Above a conveyor's outlet, a small mesh panel closes the fence between two posts. We need the upright at each end of its frame.

The panel is 470 mm high and 1,441 mm wide. Its top and bottom rails are 50.8 mm square tube and run the full width, so the upright stands between them. Datum is the panel's lower edge: the posts have M8 threads at 90 and 370 mm above it, on the frame's centre line. The panel fills the space between the posts, so the screws can only be put in from the panel's side. We use M8 x 14 socket screws with 13 mm heads.

The panel weighs about 10 kg, and people will lean on it. No brackets or loose nuts, please. 240 a year.

Taking two 50.8 mm rails from 470 mm leaves 368.4 mm, which is the upright's length. It is sawn from the same 50.8 mm square tube as the rails, so the faces come flush and the corners weld without filler pieces. A 1.5 mm wall is ample for a 10 kg frame.

A 14 mm screw cannot reach through the whole tube, and one long enough would crush it. So each screw clamps only the wall that touches the post. That wall has 9 mm holes; the opposite one has 14 mm holes in line with them, through which the 13 mm head and its key pass. The pairs lie 39.2 and 319.2 mm from the lower end, which puts them at 90 and 370 mm on the finished panel.

Round drilled holes in S235 tube are all the machining there is, and the screws stay hidden inside the frame.

The model, in CadQuery:

```python
"""Outlet upright. z = 0 is its lower end, 50.8 above the panel's lower edge; +x faces the post. PANELS and FRONT_BOLTS give heights above the floor."""

import cadquery as cq

THIN_WALL = 1.5
CLEAR = {4: 4.5, 5: 5.5, 6: 6.6, 8: 9, 10: 11, 12: 13.5, 16: 17.5, 20: 22}
POST_W = 88.9
FRAME = 50.8
FRONT_H = 2000
OUTLET_X = 765
FRONT_BOLTS = (550, 1620, 1900)
PANELS = {  # width, lower edge, upper edge
    "Outlet": (2 * OUTLET_X - POST_W, 1530, FRONT_H),
}


def box_tube(w, h, wall, length, r=None):
    """A rectangular hollow section along z from 0."""
    r = r or 2 * wall
    outer = cq.Workplane("XY").rect(w, h).extrude(length).edges("|Z").fillet(r)
    inner = (
        cq.Workplane("XY")
        .rect(w - 2 * wall, h - 2 * wall)
        .extrude(length)
        .edges("|Z")
        .fillet(r - wall)
    )
    return outer.cut(inner)


panel = "Outlet"
bolts = FRONT_BOLTS[1:]

_, low, high = PANELS[panel]
points = [(0, z - low - FRAME) for z in bolts]

bolt_holes = (
    cq.Workplane("YZ", origin=(FRAME / 2, 0, 0))
    .pushPoints(points)
    .circle(CLEAR[8] / 2)
    .extrude(-THIN_WALL)
)
access_holes = (
    cq.Workplane("YZ", origin=(-FRAME / 2, 0, 0))
    .pushPoints(points)
    .circle(14 / 2)
    .extrude(THIN_WALL)
)

result = (
    box_tube(FRAME, FRAME, THIN_WALL, high - low - 2 * FRAME)
    .cut(bolt_holes)
    .cut(access_holes)
)
```
